A bait boat's propeller shaft leaves the hull under water. This part carries the shaft's bearings through the skin and holds its grease. Positions are along the shaft from the hull's inner skin, aft positive.

- Shaft: 4 mm stainless steel, 6,000 rpm.
- Two bronze bushes: body 6.04 mm across and 10 mm long, flange 7.8 x 2 mm. The flanges' outer faces are at −71.2 and 85.8 mm.
- Brass grease collar: 8.1 mm bore from −86.2 to −46.4 mm, joined watertight. Its grease port is at −54.6 mm.
- Support boss inside the hull: 8.1 mm bore, −24 to 0 mm.
- Thrust: 9 N, taken by the aft bush's flange.
- Grease must reach both bushes.
- Fresh water outside, always wet in use.

Two per boat, 600 a year.

The bores of 8.1 mm ask for an 8 mm tube, and the bush flanges fix its ends at −69.2 and 83.8 mm, so it is 153 mm long. I take drawn brass tube, which does not rust and can be soldered to the brass collar, and turn only the ends.

The bore is 5.5 mm. Round a 4 mm shaft this leaves 0.75 mm for grease, about 1.5 ml between the bushes, and a wall of 1.25 mm.

Each end is opened to 6 mm for 11 mm, which grips the 6.04 mm bush by 0.04 mm and gives its 10 mm body room to seat on its flange. A 0.3 mm chamfer starts it straight. The wall there is still 1 mm, and the end face carries the flange and so the thrust.

A 2.5 mm hole lies 14.6 mm from the front end, under the collar's port and behind the front bush. Grease enters there, fills the tube aft and works forward through the bush.

The part in build123d (millimetres):

```python
"""Stern tube. z runs aft from its front end, which is at -69.2 mm from the hull's inner skin; y is up.

The values named _AT are measured aft from the motor's face.
"""

from build123d import *

COUPLING_AT = 6
COUPLING_LENGTH = 25
ASTERN_WASHER_T = 1
END_PLAY = 0.1
BUSH_D = 6
BUSH_LENGTH = 10
BUSH_FLANGE = 2
TUBE_D, TUBE_BORE, TUBE_LENGTH = 8, 5.5, 153
SEAL_RECESS = 8.2
GREASE_AT = 72
SEAL_POCKET = 15
SPIGOT_AT = COUPLING_AT + COUPLING_LENGTH + ASTERN_WASHER_T + 2 * END_PLAY
TUBE_AT = SPIGOT_AT + SEAL_RECESS + SEAL_POCKET + BUSH_FLANGE


def turned(*profile):
    """A half section (radius, z) to revolve about z."""
    with BuildSketch(Plane.XZ, mode=Mode.PRIVATE) as sketch:
        with BuildLine():
            Polyline(*profile, close=True)
        make_face()
    return sketch.sketch.face()


BUSH_SEAT = BUSH_LENGTH + 1

r, seat, inside = TUBE_D / 2, BUSH_D / 2, TUBE_BORE / 2
end = [(inside, BUSH_SEAT), (seat, BUSH_SEAT), (seat, 0.3), (seat + 0.3, 0), (r, 0)]
with BuildPart() as tube:
    revolve(turned(*end, *[(x, TUBE_LENGTH - z) for x, z in end[::-1]]), Axis.Z)
    with BuildSketch(Plane.ZX):
        with Locations((GREASE_AT - TUBE_AT, 0)):
            Circle(1.25)
    extrude(amount=r, mode=Mode.SUBTRACT)

result = tube.part
```
